Wires climb the outside of a robot's upper arm past the elbow joint, and need a removable cover. The arm's flat side is a band 90 mm wide with round ends. Its middle line is an arc, given as x forward and z up from the elbow axis: (0, 0), (-20.5, -80) and (-21.5, -159.5). Above this face the elbow's cam and switch stand about 8 mm, and the wires up to 22 mm, where they turn into the joint. M3 threads wait in the face at (38, -10), (19, -87), (18, -164), (-36, 16), (-60, -75) and (-61, -170). The cover must stand being leaned on or knocked when the arm is carried. Indoors, dry, 20 a year.

The wires set the depth. A dome 31 mm high with a 4 mm wall leaves 27 mm inside, 5 mm more than they need. The wall is that thick because people will grip the arm here.

PETG, printed with the rim on the bed, gives a flat joint and needs no mould. The dome follows the arm's outline, and its outer edge is rounded to 16 mm, so nothing catches. A raised panel, 57 mm wide and 3 mm high, follows the middle line.

Long screws through the whole depth would be slack and bend the shell. Instead a 10 mm column stands under each screw, and the head sits in a counterbore 12 mm above the face, so an M3 x 16 reaches the thread. Where the counterbores run out through the rounded edge, their mouths are eased by 0.8 mm, as a knife edge doesn't print.

The model, in CadQuery:

```python
"""Far arm cover.

It is drawn with x forward, y outward and z up from the shoulder axis, which lies 320 below the elbow axis.
The result is turned: its origin is on the elbow axis, x runs down the arm, z points forward, and the rim lies at y = 68.
"""

import cadquery as cq

UPPER_ARM = 320
CLEARANCE = 3.4  # ISO 273, medium
COUNTERBORE = 6.2
SPINE = [(0, UPPER_ARM), (-20.5, 240), (-21.5, 160.5)]  # middle line of the arm's flat side and of the cover
PRONG_OUT = 68
COVER_RADIUS, COVER_OUT, COVER_ROUND, COVER_WALL, PANEL_RADIUS, PANEL_OUT = 45, 99, 16, 4, 28.5, 102
COVER_COLUMN = 10  # round each screw of a cover
COVER_LIP = 0.8  # the mouths of a cover's counterbores are rounded, as a knife edge doesn't print
COVER_HOLES = [(38, 310), (19, 233), (18, 156), (-36, 336), (-60, 245), (-61, 150)]
COVER_SEAT = PRONG_OUT + 12  # the screw heads bear here


def banana(radius, y0, y1):
    """A slot along the spine, extruded from y0 to y1."""
    spine = [cq.Vector(x, z) for x, z in SPINE]
    center = cq.Edge.makeThreePointArc(*spine).arcCenter()
    outer = [p + (p - center).normalized() * radius for p in spine]
    inner = [p - (p - center).normalized() * radius for p in spine]
    return (
        cq.Workplane("XZ", origin=(0, y0, 0))
        .moveTo(outer[0].x, outer[0].y)
        .threePointArc(outer[1], outer[2])
        .tangentArcPoint(inner[2], relative=False)
        .threePointArc(inner[1], inner[0])
        .tangentArcPoint(outer[0], relative=False)
        .close()
        .extrude(y0 - y1)
    )


def bores(d, y0, y1):
    """A cylinder from y0 to y1 at each screw."""
    return cq.Workplane("XZ", origin=(0, y0, 0)).pushPoints(COVER_HOLES).circle(d / 2).extrude(y0 - y1)


def cover_dome(inset):
    dome = banana(COVER_RADIUS - inset, PRONG_OUT, COVER_OUT - inset)
    return dome.faces(">Y").edges().fillet(COVER_ROUND - inset)


room = cover_dome(COVER_WALL).cut(bores(COVER_COLUMN, PRONG_OUT, PANEL_OUT))

cover = (
    cover_dome(0)
    .union(banana(PANEL_RADIUS, COVER_OUT, PANEL_OUT))
    .faces(">Y").edges().fillet(2)
    .cut(room)
    .cut(bores(CLEARANCE, PRONG_OUT - 0.3, COVER_SEAT))
    .cut(bores(COUNTERBORE, COVER_SEAT, COVER_SEAT + PANEL_OUT - PRONG_OUT))
)

# Counterbores that run out through the rounded rim.
reach = COUNTERBORE / 2 + 0.5
mouths = [
    edge
    for x, z in COVER_HOLES
    for edge in cover.edges(
        cq.selectors.BoxSelector(
            (x - reach, COVER_SEAT + 0.1, z - reach), (x + reach, PANEL_OUT, z + reach), boundingbox=True
        )
    ).vals()
]
cover = cover.newObject(mouths).fillet(COVER_LIP)

# the finished cover lies along x, from the elbow axis
result = cover.translate((0, 0, -UPPER_ARM)).rotate((0, 0, 0), (0, 1, 0), -90)
```
